- Seals four power leads where they leave a servo motor's housing, against drips and objects over 1 mm.
- Leads: 2.2 mm across, side by side at 3.4 mm pitch.
- Opening: a notch in the housing wall, 17 mm wide and 5 mm deep along the motor, closed by a flat metal bracket after the grommet is in.
- Wall, measured from the motor axis: flat outside at 40 mm; round inside at 37 mm radius.
- Inside, a cast block anchors the leads and reaches 33.5 mm from the axis. The grommet takes no cable pull.
- It must not slip in or out through the notch.
- Temperature up to about 105 °C; some oil mist.
- 30,000 a year.

Sealing comes from squeeze across the notch, along the motor and round each lead, so those fits are tight. The body is 17.25 mm wide in the 17 mm notch and 5.7 mm long in 5 mm, and the bracket compresses it by 12% as it closes. The four holes are 1.95 mm on 2.2 mm leads.

A flange inside, 20 mm wide and 1.5 mm thick, and a lip outside, 0.6 mm high, trap it in the wall. The flange ends 33.9 mm from the axis, just clear of the cast block.

Nitrile rubber resists oil and moulds to this shape in one shot, with a slide carrying four pins for the holes. At 105 °C it is near its limit, so it needs an ageing test.

The part in CadQuery (millimetres):

```python
"""Lead grommet."""

import cadquery as cq

SIZE = 80
SEAL_TIGHT = 0.25  # across the notch, and on the diameter of each lead
GROMMET_W, GROMMET_L, GROMMET_LIP = 17, 5, 0.6
GROMMET_FLANGE, GROMMET_IN, GROMMET_SQUEEZE = 1.5, 35.4, 0.7
LEAD_D = 2.2
LEAD_PITCH = 3.4
LEADS_X = [(k - 1.5) * LEAD_PITCH for k in range(4)]


def make_lead_grommet():
    height = GROMMET_L + GROMMET_SQUEEZE
    on_y = (True, False, True)
    lip = cq.Workplane("XY", origin=(0, SIZE / 2, 0)).box(
        GROMMET_W + 2 * GROMMET_LIP, GROMMET_LIP, height, centered=on_y
    )
    neck = cq.Workplane("XY", origin=(0, GROMMET_IN, 0)).box(
        GROMMET_W + SEAL_TIGHT, SIZE / 2 - GROMMET_IN, height, centered=on_y
    )
    flange = cq.Workplane("XY", origin=(0, GROMMET_IN - GROMMET_FLANGE, 0)).box(
        GROMMET_W + 2 * GROMMET_FLANGE, GROMMET_FLANGE, height, centered=on_y
    )
    leads = (
        cq.Workplane("XZ", origin=(0, SIZE / 2, 0))
        .pushPoints([(x, 0) for x in LEADS_X])
        .circle((LEAD_D - SEAL_TIGHT) / 2)
        .extrude(SIZE / 4, both=True)
    )
    return neck.union(lip).union(flange).cut(leads)


result = make_lead_grommet()
```
